Housing of a three-jaw air gripper, 1,200 a year, used dry. Datum: mounting face z = 0 and the central axis; jaws at 90°, 210° and 330°.

- Greased jaw feet, 13.94 × 4.94 mm, slide 4 mm radially at z 31, out to radius 36.2. Necks are 9.5 wide.
- Their wedge stays within radius 9.6 between the jaws. Its 11.97 rod slides through a 12 × 1.5 O-ring.
- The piston works at 8 bar between z 9 and 23, sealing on a 45 bore above z 14.
- Rear cover: 46.4 spigot up to z 9; 47.6 flange with three 11 mm wide ears, between z 0.2 and 4; M4 screws at radius 28.5, jaw angles.
- Front disc: 37.2 × 1.5, flush at z 45, M3 screws at radius 13, midway.
- Customer: M5 or M6 screws on 58 mm at 30°, 150°, 270°; 4 mm pins on 60 mm at 110°, 310°; M5 air fittings, each port with a plugged M3 feed from the mounting face; 6.2 mm slide-in switches.

One jaw may lift with 880 N. Stay within 85 mm diameter.

Switch grooves and flats run the full height, so I extrude them in 6061-T6 and saw to 45 mm. Milling from both ends and drilling from the side add the rest. A hard coat lets steel feet and rod run directly on the aluminium. All sizes are those after coating.

The section is a 77 mm circle with six flats at 32 mm. Its tips are 15 mm wide, just enough to let out the 14 mm T-slots. The slots are 5 mm high under 10 mm throats, and leave the feet 0.06 mm of play. Above the feet the lips are at least 7 mm thick against the 880 N lift.

An 8 mm partition holds the 12 mm rod bore, with a 14.6 mm groove that squeezes the O-ring by 12%. The wedge room is 20 mm across.

Each mounting hole is 5.1 mm right through, so an M5 passes from the front, and is tapped M6 for 10 mm at the rear. The switch grooves are 6.5 mm wide inside, with 5 mm mouths that hold the switches in.

The part in FreeCAD (millimetres):

```python
"""Body."""

import math
import FreeCAD as App
import Part
from FreeCAD import Vector

M3, M4, M5, M6 = (3, 0.5, 2.5), (4, 0.7, 3.3), (5, 0.8, 4.2), (6, 1, 5.1)
DRILL_POINT = 140
LEAD_IN = 0.3
SEAL_LEAD_ANGLE = 20  # of every cone that an O-ring passes
SEAL_LEAD_SLOPE = math.tan(math.radians(SEAL_LEAD_ANGLE))
JAW_ANGLES = (90, 210, 330)
FLANK_ANGLES = tuple(a - 60 for a in JAW_ANGLES)
BODY_H = 45
TIP_R = 38.5
FLAT_R = 32
FLAT_ANGLE = 45  # from a jaw to the flat beside it
SWITCH_FLATS = ((90, 1), (210, -1), (210, 1), (330, -1))
SWITCH_OFFSET = 3.7
SWITCH_W, SWITCH_DEPTH, SWITCH_MOUTH, SWITCH_LIP = 6.5, 4.5, 5, 0.6
SWITCH_FLOOR_R, SWITCH_LIP_R = 0.9, 0.4
MOUNT_R = 29
MOUNT_RECESS_W = 9
MOUNT_RECESS_DEPTH = 8  # an M5 x 45 stands 8 out of the mounting face
MOUNT_THREAD = 10
DOWEL_D, DOWEL_DEPTH, DOWEL_DRILL, DOWEL_DRILL_DEPTH = 4, 8, 3.8, 9  # H7 for ISO 2338 pins
DOWEL_R, DOWEL_ANGLES = 30, (110, 310)
SLOT_W = 10
SLOT_Z = 31  # floor of the guides
SLOT_START = 6.5  # within the wedge room, clear of the rod bore
TEE_W, TEE_H = 14, 5
LIP_CHAMFER = 0.5  # clears the unground root of the jaw's shoulder
WEDGE_ROOM_D = 20
BORE_D, BORE_TOP = 45, 23
END_BORE_D, END_BORE_TOP, END_LEAD_IN = 46.5, 11.2, 1.5
BORE_LEAD_IN = (END_BORE_D - BORE_D) / 2 / SEAL_LEAD_SLOPE
ROD_BORE_D = 12
ROD_GROOVE_D, ROD_GROOVE_W, ROD_LAND = 14.6, 2, 1.2  # 12% squeeze
ROD_SEAL_Z = BORE_TOP + ROD_LAND + ROD_GROOVE_W / 2
PORTS = {"open": ((330, 1), 10), "close": ((90, -1), 21.8)}  # flat and height
PORT_OFFSET, PORT_THREAD, PORT_DRILL_DEPTH = 12, 4.5, 6
ORIFICE_D, ORIFICE_DEPTH = 2, 14.5
FEED_INSET, FEED_THREAD = 7.5, 4.5
RECESS_D = 37.8
COVER_T = 1.5
COVER_SCREW_R = 13
COVER_THREAD, COVER_DRILL_DEPTH, COVER_MOUTH_D = 6, 7.5, 3.8
COVER_Z = BODY_H - COVER_T
END_SEAT_Z = 4
END_FLANGE_D, EAR_W, EAR_FILLET, END_GAP = 47.6, 11, 4.5, 0.2
END_SCREW_R = 28.5
END_THREAD = 8
END_DRILL_DEPTH = 10
ORIGIN, X_AXIS, Z_AXIS = Vector(0, 0, 0), Vector(1, 0, 0), Vector(0, 0, 1)


def polar(radius, angle, across=0, z=0):
    """The point at that radius and angle, moved sideways (anticlockwise) by across."""
    c, s = math.cos(math.radians(angle)), math.sin(math.radians(angle))
    return Vector(radius * c - across * s, radius * s + across * c, z)


def both_sides(half):
    """A section that is symmetric about its y axis, from the points of its right half."""
    return half + [(-x, y) for x, y in reversed(half)]


def flat_angle(flat):
    jaw, side = flat
    return jaw + side * FLAT_ANGLE


def on_flat(flat, depth, offset, z=0):
    """The point that lies depth under a flat, and offset along it toward its jaw."""
    return polar(FLAT_R - depth, flat_angle(flat), -flat[1] * offset, z)


def polygon_face(points):
    return Part.Face(Part.makePolygon(points + points[:1]))


def turned(points):
    """The solid of revolution about z, from the (radius, height) points of its half section."""
    return polygon_face([Vector(r, 0, z) for r, z in points]).revolve(ORIGIN, Z_AXIS, 360)


def placed(shape, placement):
    return shape.transformed(placement.toMatrix())


def body_section():
    """The extruded section with its four switch grooves."""
    width = SWITCH_DEPTH - SWITCH_LIP
    groove = Part.makeBox(width, SWITCH_W, BODY_H, Vector(0, -SWITCH_W / 2, 0))
    floor = [e for e in groove.Edges if e.Length > BODY_H - 0.01 and e.CenterOfMass.x < 0.01]
    groove = groove.makeFillet(SWITCH_FLOOR_R, floor)
    lip = [e for e in groove.Edges if e.Length > BODY_H - 0.01 and e.CenterOfMass.x > width - 0.01]
    groove = groove.makeFillet(SWITCH_LIP_R, lip)
    mouth = Part.makeBox(SWITCH_DEPTH, SWITCH_MOUTH, BODY_H, Vector(SWITCH_DEPTH / 2, -SWITCH_MOUTH / 2, 0))
    groove = groove.fuse(mouth).removeSplitter()

    section = Part.makeCylinder(TIP_R, BODY_H)
    outside = Part.makeBox(TIP_R, 2 * TIP_R, BODY_H, Vector(FLAT_R, -TIP_R, 0))
    for jaw in JAW_ANGLES:
        for side in (1, -1):
            section = section.cut(outside.rotated(ORIGIN, Z_AXIS, flat_angle((jaw, side))))
    for f in SWITCH_FLATS:
        place = App.Placement(on_flat(f, SWITCH_DEPTH, SWITCH_OFFSET), App.Rotation(Z_AXIS, flat_angle(f)))
        section = section.cut(placed(groove, place))
    return section


def eared_outline(gap=0):
    """The end cover's outline; with a gap, that of its pocket."""
    flange_r, ear_r, fillet_r = END_FLANGE_D / 2 + gap, EAR_W / 2 + gap, EAR_FILLET - gap
    # the root fillets' centres: their distance along the ear, and their angle from it
    root = math.sqrt((flange_r + fillet_r) ** 2 - (ear_r + fillet_r) ** 2)
    lean = math.degrees(math.atan2(ear_r + fillet_r, root))
    edges = []
    for a in JAW_ANGLES:
        right_mid = polar(root, a, -ear_r - fillet_r) + polar(fillet_r, a + 135 - lean / 2)
        left_mid = polar(root, a, ear_r + fillet_r) + polar(fillet_r, a - 135 + lean / 2)
        edges += [
            Part.Arc(polar(flange_r, a - lean), right_mid, polar(root, a, -ear_r)).toShape(),
            Part.LineSegment(polar(root, a, -ear_r), polar(END_SCREW_R, a, -ear_r)).toShape(),
            Part.Arc(polar(END_SCREW_R, a, -ear_r), polar(END_SCREW_R + ear_r, a), polar(END_SCREW_R, a, ear_r)).toShape(),
            Part.LineSegment(polar(END_SCREW_R, a, ear_r), polar(root, a, ear_r)).toShape(),
            Part.Arc(polar(root, a, ear_r), left_mid, polar(flange_r, a + lean)).toShape(),
            Part.Arc(polar(flange_r, a + lean), polar(flange_r, a + 60), polar(flange_r, a + 120 - lean)).toShape(),
        ]
    return Part.Face(Part.Wire(edges))


def point_length(d):
    return d / 2 / math.tan(math.radians(DRILL_POINT / 2))


def hole(d, depth, drill_d=0, drill_depth=0, mouth_d=0):
    """A hole down from z = 0: d to depth, its pointed drilling below if it is tapped or reamed, and a 90 degree mouth."""
    mouth = [(mouth_d / 2, 0), (d / 2, (d - mouth_d) / 2)] if mouth_d else [(d / 2, 0)]
    drilling = [(drill_d / 2, -depth), (drill_d / 2, -drill_depth)] if drill_d else []
    return turned([(0, 0), *mouth, (d / 2, -depth), *drilling, (0, -(drill_depth or depth) - point_length(drill_d or d))])


def tapped(thread, depth, drill_depth, mouth_d=0):
    return hole(thread[0], depth, thread[2], drill_depth, mouth_d)


def from_rear(point):
    return App.Placement(point, App.Rotation(X_AXIS, 180))


def port_plane(flat, z):
    return App.Placement(on_flat(flat, 0, PORT_OFFSET, z), App.Rotation(Z_AXIS, polar(1, flat_angle(flat))))


body = body_section()

# stepped cylinder with a lead-in for each ring, rod bore with its seal groove, wedge room and cover recess
body = body.cut(eared_outline(END_GAP).extrude(Vector(0, 0, END_SEAT_Z)))
bores = turned([
    (0, END_SEAT_Z), (END_BORE_D / 2 + END_LEAD_IN * SEAL_LEAD_SLOPE, END_SEAT_Z), (END_BORE_D / 2, END_SEAT_Z + END_LEAD_IN),
    (END_BORE_D / 2, END_BORE_TOP), (BORE_D / 2, END_BORE_TOP + BORE_LEAD_IN), (BORE_D / 2, BORE_TOP),
    (ROD_BORE_D / 2, BORE_TOP), (ROD_BORE_D / 2, SLOT_Z - LEAD_IN), (ROD_BORE_D / 2 + LEAD_IN, SLOT_Z),
    (WEDGE_ROOM_D / 2, SLOT_Z), (WEDGE_ROOM_D / 2, COVER_Z), (RECESS_D / 2, COVER_Z), (RECESS_D / 2, BODY_H), (0, BODY_H),
])
body = body.cut(bores.rotated(ORIGIN, Z_AXIS, JAW_ANGLES[1]))  # the seam falls in a T-slot, not on its edge
body = body.cut(Part.makeCylinder(ROD_GROOVE_D / 2, ROD_GROOVE_W, Vector(0, 0, ROD_SEAL_Z - ROD_GROOVE_W / 2)))

# three T-slots
tee = both_sides([(TEE_W / 2, 0), (TEE_W / 2, TEE_H), (SLOT_W / 2 + LIP_CHAMFER, TEE_H), (SLOT_W / 2, TEE_H + LIP_CHAMFER), (SLOT_W / 2, BODY_H - SLOT_Z)])
slot = polygon_face([Vector(SLOT_START, x, SLOT_Z + y) for x, y in tee]).extrude(Vector(TIP_R + 1 - SLOT_START, 0, 0))
for angle in JAW_ANGLES:
    body = body.cut(slot.rotated(ORIGIN, Z_AXIS, angle))
body = body.removeSplitter()

# mounting holes, with their recesses open to the flanks
recess_z = BODY_H - MOUNT_RECESS_DEPTH
recess = Part.makeCylinder(MOUNT_RECESS_W / 2, MOUNT_RECESS_DEPTH, Vector(MOUNT_R, 0, recess_z))
recess = recess.fuse(Part.makeBox(MOUNT_RECESS_W, MOUNT_RECESS_W, MOUNT_RECESS_DEPTH, Vector(MOUNT_R, -MOUNT_RECESS_W / 2, recess_z))).removeSplitter()
for a in FLANK_ANGLES:
    body = body.cut(recess.rotated(ORIGIN, Z_AXIS, a))
for a in FLANK_ANGLES:
    body = body.cut(placed(tapped(M6, MOUNT_THREAD, BODY_H), from_rear(polar(MOUNT_R, a))))
for a in DOWEL_ANGLES:
    dowel_hole = hole(DOWEL_D, DOWEL_DEPTH, DOWEL_DRILL, DOWEL_DRILL_DEPTH, DOWEL_D + 2 * LEAD_IN)
    body = body.cut(placed(dowel_hole, from_rear(polar(DOWEL_R, a))))

# threads for both covers
for a in FLANK_ANGLES:
    body = body.cut(tapped(M3, COVER_THREAD, COVER_DRILL_DEPTH, COVER_MOUTH_D).translated(polar(COVER_SCREW_R, a, z=COVER_Z)))
for a in JAW_ANGLES:
    body = body.cut(placed(tapped(M4, END_THREAD, END_DRILL_DEPTH), from_rear(polar(END_SCREW_R, a, z=END_SEAT_Z))))

# air ports, their orifices into the bore, and the feeds from the rear
for flat, z in PORTS.values():
    body = body.cut(placed(tapped(M5, PORT_THREAD, PORT_DRILL_DEPTH), port_plane(flat, z)))
    orifice = Part.makeCylinder(ORIFICE_D / 2, ORIFICE_DEPTH, Vector(0, 0, -ORIFICE_DEPTH))
    body = body.cut(placed(orifice, port_plane(flat, z)))
    feed = tapped(M3, FEED_THREAD, z + ORIFICE_D / 2)
    body = body.cut(placed(feed, from_rear(on_flat(flat, FEED_INSET, PORT_OFFSET))))

result = body.removeSplitter()
Part.show(result)
```
